Front half of a gripper head with two turning shafts. Origin midway between them, x right, y up, z forward from the seam. 150 a year.

- Shafts at (±30, 0): bearings 20 x 27 x 4, front faces z 26; gears turn from z 26.4.
- Left gear's 4 mm stop pin: radius 17.5, reaches back to z 22.7, swings ±116° about 121°; 290 N.
- Axle posts: 7 mm, (0, ±16), flanged inside.
- Motor behind z 20: pilot 20 mm at (-48.8, 26.9), four M3 on radius 14.
- Nut bracket: seat z 20, M3 (±21.3, -15.5).
- Circuit board: 100 x 70 about (0, 85), back at z 26, components behind; M3 92 x 62.
- Sensors: 4 mm, (46.1, -7.5) and (0, 135).
- Rear half: M3 (±30, 138), (±76, 20); 3 mm dowels (-34.5, 131), (71, 10).
- Lead screw: 5 mm, (0, 0).
- From below enter the mast (x ±22.5, front face z 0), its cable clips (to x 25.2, z 3.2) and an 8 mm ball screw (x -8, z 10), whose nut reaches z 19.
- Face panel: 2 mm, front flush at z 34; M2.5 (±34.5, 131), (±71, 10).

Everything hangs on one wall between z 20 and 26, so I mill the shell from a solid 6061-T6 block with that wall as its web and a 2.5 mm rim round it. All bores that set gear distances lie in the web and can be cut from the front in one clamping.

The web is 6 mm thick: 4 mm for each bearing and a 2 mm shoulder behind it. The stop needs no extra piece. The pin runs in a curved groove 4.2 mm wide and 3.8 deep, whose ends stop the swing.

The board lies on the web's front, and an opening lets its components look into the hollow behind. Corner pads remain for its screws.

The outline is a pear: 167 mm at its widest, just above the motor's axis, and narrower toward the top. One dowel gets a hole, the other a slot pointing at it. The rim is cut away below for the ball screw, its nut and the mast's cable clips.

The model, in CadQuery:

```python
"""Front shell."""

import math
import cadquery as cq

LOCK_D = 10
HUB = 30
HUBS = [(-HUB, 0), (HUB, 0)]
HEAD_HALF, HEAD_TOP, HEAD_BOTTOM, HEAD_RIM = 83.5, 156, -29.5, 2.5
BELLY_R, FLANK_R, FLANK_Y = 61.5, 134, 38.5
CROWN_R = 12
ROOM, WEB, FACE_Z, SHELL = 20, 26, 32, 34  # from the seam: inner room, web, white face, rim
TIES = [(s * x, y) for s in (-1, 1) for x, y in ((30, 138), (76, 20))]
FACE_BOLTS = [(s * x, y) for s in (-1, 1) for x, y in ((34.5, 131), (71, 10))]
LOBES = [(s * x, y, r) for s in (-1, 1) for x, y, r in ((34, 135.5, 9.5), (76.5, 14, 11))]
SHELL_DOWELS = [(-34.5, 131), (71, 10)]
NUT_Y, NUT_BRACKET_H = -20.5, 10
NUT_BRACKET_BOLTS = [(x, NUT_Y + NUT_BRACKET_H / 2) for x in (-21.3, 21.3)]
THETA_TRAVEL = 116  # to the stop pin; the controller keeps to 115
MODULE = 0.8
GEAR_TEETH = 62
PINION_TEETH = 20
STOP_R, STOP_ANGLE, STOP_D, STOP_DEEP = 17.5, 121, 4, 3.8  # the left gear's pin runs in a groove of the web
FLAG_R = 17.8
FLAG_ANGLE = 335
POST_Y = 16  # where the idler meshes with both gears
POST_D = 7
POST_FLANGE = (9, 1.5)
PINION_ANGLE = 125
PINION_AT = (-HUB + MODULE * (GEAR_TEETH + PINION_TEETH) / 2 * math.cos(math.radians(PINION_ANGLE)), MODULE * (GEAR_TEETH + PINION_TEETH) / 2 * math.sin(math.radians(PINION_ANGLE)))
THETA_MOTOR_BOLTS = [(14 * math.cos(math.radians(a)), 14 * math.sin(math.radians(a))) for a in (-10, 80, 170, 260)]
AXIS_BOARD = (100, 70)
BOARD_INSET = 4
HEAD_BOARD_Y = 85
THETA_EYE = (HUB + FLAG_R * math.cos(math.radians(FLAG_ANGLE)), FLAG_R * math.sin(math.radians(FLAG_ANGLE)))
Z_EYE, Z_EYE_WAY = (0, 135), (12, 133)  # it sees the mast only over the lowest 13 mm of the stroke
AXIS_PLUGS = {"link": (20.5, 24.6), "motor 1": (-44, 5), "motor 2": (44, 5), "encoder 1": (-45, -16), "encoder 2": (45, -16), "home 1": (3, 29), "home 2": (22, -31), "brake": (-34, 29)}
PITCH = {2: 0.4, 2.5: 0.45, 3: 0.5, 4: 0.7, 5: 0.8, 6: 1, LOCK_D: 1}  # coarse, but for M10 x 1
CLEAR = {2: 2.4, 2.5: 2.9, 3: 3.4, 4: 4.5, 5: 5.5, 6: 6.6}
COUNTERBORE = {2.5: 5.2, 3: 6.2, 4: 8, 5: 9.5, 6: 11}
LEAD_IN, BEARING_FIT = 0.3, 0.01
SLOT_RUN = 1  # between the centres of a dowel slot's ends


def about(centre, points):
    return [(centre[0] + a, centre[1] + b) for a, b in points]


def corners_of(size):
    """A board's four screws."""
    return [(i * (size[0] / 2 - BOARD_INSET), j * (size[1] / 2 - BOARD_INSET)) for i in (-1, 1) for j in (-1, 1)]


def sink(body, z, points, steps):
    """Sinks a hole of (diameter, depth) points from height z at each point; negative depths go up."""
    profile = [(0, z), *((d / 2, z - depth) for d, depth in steps), (0, z - steps[-1][1])]
    hole = cq.Workplane("XZ").polyline(profile).close().revolve(360, (0, 0, 0), (0, 1, 0))
    for x, y in points:
        body = body.cut(hole.translate((x, y, 0)))
    return body


def drill(body, z, points, d, depth):
    return sink(body, z, points, [(d, 0), (d, depth)])


def tap(body, z, points, d, depth):
    """A blind thread, and its core hole three pitches deeper."""
    core = d - PITCH[d]
    return sink(body, z, points, [(d, 0), (d, depth), (core, depth), (core, depth + 3 * PITCH[d])])


def counterbore(body, z, points, d, seat, depth):
    return sink(body, z, points, [(COUNTERBORE[d], 0), (COUNTERBORE[d], seat), (CLEAR[d], seat), (CLEAR[d], depth)])


def ream(body, z, points, d, depth, *beyond):
    """An H7 hole or seat with its lead-in; beyond: diameter and depth of a smaller hole under its shoulder."""
    return sink(body, z, points, [(d + 2 * LEAD_IN, 0), (d, LEAD_IN), (d, depth), *([(beyond[0], depth), beyond] if beyond else [])])


def dowel_hole(body, point, d, depth):
    """Up from the seam."""
    return sink(body, 0, [point], [(d + 2 * LEAD_IN, 0), (d, -LEAD_IN), (d, -depth), (d - 0.2, -depth), (d - 0.2, -depth - 0.5)])


def dowel_slot(body, point, other, d, depth):
    """H7 across, with its lead-in, for one dowel of a pair: it points at the other's hole, so that their distance may scatter."""
    plane = cq.Plane(origin=(*point, 0), xDir=(other[0] - point[0], other[1] - point[1], 0), normal=(0, 0, 1))
    slot = cq.Workplane(plane).slot2D(SLOT_RUN + d, d).extrude(depth)
    mouth = d + 2 * LEAD_IN
    lead_in = cq.Workplane(plane).slot2D(SLOT_RUN + mouth, mouth).extrude(LEAD_IN, taper=45)
    return body.cut(slot).cut(lead_in)


def bearing_seat(body, z, points, d, depth, *beyond):
    """N7 for a bearing's outer ring."""
    return ream(body, z, points, d - BEARING_FIT, depth, *beyond)


def curved_slot(radius, first_angle, last_angle, width):
    """About the origin; the angles are those of its round ends' centres."""

    def at(r, angle):
        return (r * math.cos(math.radians(angle)), r * math.sin(math.radians(angle)))

    inner, outer, middle = radius - width / 2, radius + width / 2, (first_angle + last_angle) / 2
    return (
        cq.Workplane("XY")
        .moveTo(*at(outer, first_angle))
        .threePointArc(at(outer, middle), at(outer, last_angle))
        .tangentArcPoint(at(inner, last_angle), relative=False)
        .threePointArc(at(inner, middle), at(inner, first_angle))
        .tangentArcPoint(at(outer, first_angle), relative=False)
        .close()
    )


def pear(inset=0):
    """The head's outline, drawn in by inset."""
    half, belly, flank, crown = HEAD_HALF - inset, BELLY_R - inset, FLANK_R - inset, HEAD_TOP - inset
    centre = HEAD_HALF - FLANK_R
    rise = HEAD_TOP - CROWN_R - FLANK_Y
    run = math.sqrt((FLANK_R - CROWN_R) ** 2 - rise**2)
    crest = centre + run
    shoulder = (centre + run * flank / (FLANK_R - CROWN_R), FLANK_Y + rise * flank / (FLANK_R - CROWN_R))
    heel, hip = (HEAD_HALF - BELLY_R, HEAD_BOTTOM + inset), (half, HEAD_BOTTOM + BELLY_R)
    return (
        cq.Workplane("XY")
        .moveTo(*heel)
        .radiusArc(hip, -belly)
        .lineTo(half, FLANK_Y)
        .radiusArc(shoulder, -flank)
        .radiusArc((crest, crown), inset - CROWN_R)
        .lineTo(-crest, crown)
        .radiusArc((-shoulder[0], shoulder[1]), inset - CROWN_R)
        .radiusArc((-half, FLANK_Y), -flank)
        .lineTo(-half, hip[1])
        .radiusArc((-heel[0], heel[1]), -belly)
        .close()
    )


def hollow(bosses, radius, z0, z1):
    """What lies inside the rim between two heights, less round bosses, with corners of this radius."""
    room = pear(HEAD_RIM + radius).extrude(z1 - z0)
    for x, y, r in bosses:
        room = room.cut(cq.Workplane("XY", origin=(x, y, 0)).circle(r + radius).extrude(z1 - z0))
    return room.faces("<Z").wires().toPending().offset2D(radius).extrude(z1 - z0, combine=False).translate((0, 0, z0))


TIE_BOSSES = [(x, y, 4.6) for x, y in TIES]


def shell():
    """What both halves of the head share; z = 0 is the seam."""
    half = pear().extrude(SHELL).faces(">Z").edges().fillet(1.5)
    half = half.cut(hollow(TIE_BOSSES, 2.2, FACE_Z, SHELL))
    half = half.cut(hollow(LOBES, 3.2, WEB, FACE_Z))
    half = half.cut(hollow(LOBES, 3.2, 0, ROOM))
    # where the mast, its cable and the ball screw enter
    half = half.cut(cq.Workplane("XY", origin=(0, HEAD_BOTTOM + 2, 0)).rect(52, 6).extrude(ROOM))
    return tap(half, FACE_Z, FACE_BOLTS, 2.5, 6)


def post_holes(body, points):
    body = ream(body, WEB, points, POST_D, WEB - ROOM - POST_FLANGE[1])
    return drill(body, ROOM + POST_FLANGE[1], points, POST_FLANGE[0] + 0.5, POST_FLANGE[1])


BEARINGS = {"684": (4, 9, 4), "685": (5, 11, 5), "686": (6, 13, 5), "696": (6, 15, 5), "6704": (20, 27, 4), "6802": (15, 24, 5)}

link, swing = AXIS_PLUGS["link"][0], THETA_TRAVEL - math.degrees(0.1 / STOP_R)
web = WEB - ROOM
board_screws = about((0, HEAD_BOARD_Y), corners_of(AXIS_BOARD))


def window(x, y, width, height):
    """A rounded opening through the web."""
    return cq.Workplane("XY", origin=(x, y, ROOM)).rect(width, height).extrude(web).edges("|Z").fillet(4.2)


# the board's parts look in through it; its corners leave room for the board's screws
clear_x, clear_y = (size / 2 - BOARD_INSET - 3.8 for size in AXIS_BOARD)
opening = (
    window(0, HEAD_BOARD_Y, AXIS_BOARD[0] + 3, 2 * clear_y)
    .union(window(0, HEAD_BOARD_Y, 2 * clear_x, AXIS_BOARD[1] + 3))
    .edges("|Z")
    .filter(lambda e: abs(e.Center().x) < clear_x + 0.1 and abs(e.Center().y - HEAD_BOARD_Y) < clear_y + 0.1)
    .fillet(3)
    .union(window(link, HEAD_BOARD_Y - 23, 19, 46))
)

front = shell().cut(opening)
front = counterbore(front, SHELL, TIES, 3, SHELL / 2, SHELL)
slot, hole = SHELL_DOWELS
front = dowel_hole(front, hole, 3, 6)
front = dowel_slot(front, slot, hole, 3, 5.5)
front = drill(front, WEB, board_screws, 3, web)
front = drill(front, WEB, [(0, 0), Z_EYE_WAY], 7, web)
front = bearing_seat(front, WEB, HUBS, *BEARINGS["6704"][1:], 25.4, web)
groove = curved_slot(STOP_R, STOP_ANGLE - swing, STOP_ANGLE + swing, STOP_D + 0.2).extrude(STOP_DEEP)
front = front.cut(groove.translate((*HUBS[0], WEB - STOP_DEEP)))
front = post_holes(front, [(0, -POST_Y), (0, POST_Y)])
front = ream(front, WEB, [PINION_AT], 20, web)
front = counterbore(front, WEB, about(PINION_AT, THETA_MOTOR_BOLTS) + NUT_BRACKET_BOLTS, 3, 3, web)
front = ream(front, WEB, [THETA_EYE, Z_EYE], 4, web)

result = front
```
